Rotor housing of a small gearless motor; a camera gimbal has two like this, so 6,000 a year. Datum: the motor's mounting face; z runs along the axis to the driven part.

- Shaft: 4 mm, hardened and ground, ending at z 11. The housing must turn with it without play.
- A 5 mm bearing shim ends at z 8.7 and must be backed by the housing.
- Magnet ring, bonded in: 18.86 mm outside, z 4.4 to 7.6. Its flux has to return through the housing.
- Coils reach z 8.4. The fixed flange ends at z 2.4.
- The driven part seats at z 11, on one of the motors in a 20.55 mm recess, with two M1.6 screws 11 mm apart.
- A fixed 1.5 mm stop pin stands 9.1 mm off the axis, up to z 4.1. Travel needed is 45° each way, with a hard stop by 60°.
- Torque: 20 mN·m peak.

The housing is magnetic circuit, coupling and end stop in one. It is turned from free-cutting steel, since aluminium would not carry the flux, and painted against rust.

Outside it measures 20.4 mm, which enters the 20.55 mm recess. The bore is 18.9 mm, leaving a 0.75 mm wall round the magnets and 0.02 mm a side for adhesive. The end wall runs from z 8.7 to 11. It clears the coils by 0.3 mm, backs the shim, and gives the shaft 2.1 mm of seat above a 0.2 mm lead-in. That seat is bored 3.98 mm for a press fit on the 4 mm shaft. Two holes 11 mm apart take the driven part's screws.

The rim ends at z 2.8, 0.4 mm above the flange, a narrow gap for dust. Over 122° it is milled back to z 4.3, so the stop pin passes freely until it meets the notch's ends. Allowing for the pin's thickness, that happens at 54° each way, between the 45° needed and the 60° limit. The notch also opens the gap above the flange to 1.9 mm, so the rim hinders dust only over the other 238°.

The part in CadQuery (millimetres):

```python
"""Gimbal cup."""

import math
import cadquery as cq

G_MOTOR_D = 20.4
G_MOTOR_H = 11
G_WEB = 8.7
G_CUP_BORE = 18.9
G_CUP_RIM = 2.8
G_SHAFT_SEAT = 3.98
G_CUP_SCREW = 5.5
G_NOTCH = 122
G_NOTCH_Z = 4.3


def turned(profile):
    """The (radius, z) outline revolved about z."""
    return cq.Workplane("XZ").polyline(profile).close().revolve(360, (0, 0, 0), (0, 1, 0))


CUP_HOLES = [(side * G_CUP_SCREW, 0) for side in (1, -1)]
CUP_OUTSIDE = [
    (G_SHAFT_SEAT / 2, G_MOTOR_H),
    (G_MOTOR_D / 2 - 0.3, G_MOTOR_H),
    (G_MOTOR_D / 2, G_MOTOR_H - 0.3),
    (G_MOTOR_D / 2, G_CUP_RIM),
    (G_CUP_BORE / 2, G_CUP_RIM),
]
CUP_BORE = [(G_CUP_BORE / 2, G_WEB), (G_SHAFT_SEAT / 2 + 0.2, G_WEB), (G_SHAFT_SEAT / 2, G_WEB + 0.2)]


def notch_x(notch):
    return G_MOTOR_D / 2 * math.cos(math.radians(notch / 2))


cup = (
    turned(CUP_OUTSIDE + CUP_BORE)
    .faces(">Z")
    .workplane(origin=(0, 0, G_MOTOR_H))
    .pushPoints(CUP_HOLES)
    .hole(2 * 0.8)
)

notch = (
    cq.Workplane("XY")
    .box(G_MOTOR_D - notch_x(G_NOTCH), 24, G_NOTCH_Z, centered=(False, True, False))
    .translate((notch_x(G_NOTCH), 0, 0))
)

result = cup.cut(notch)
```
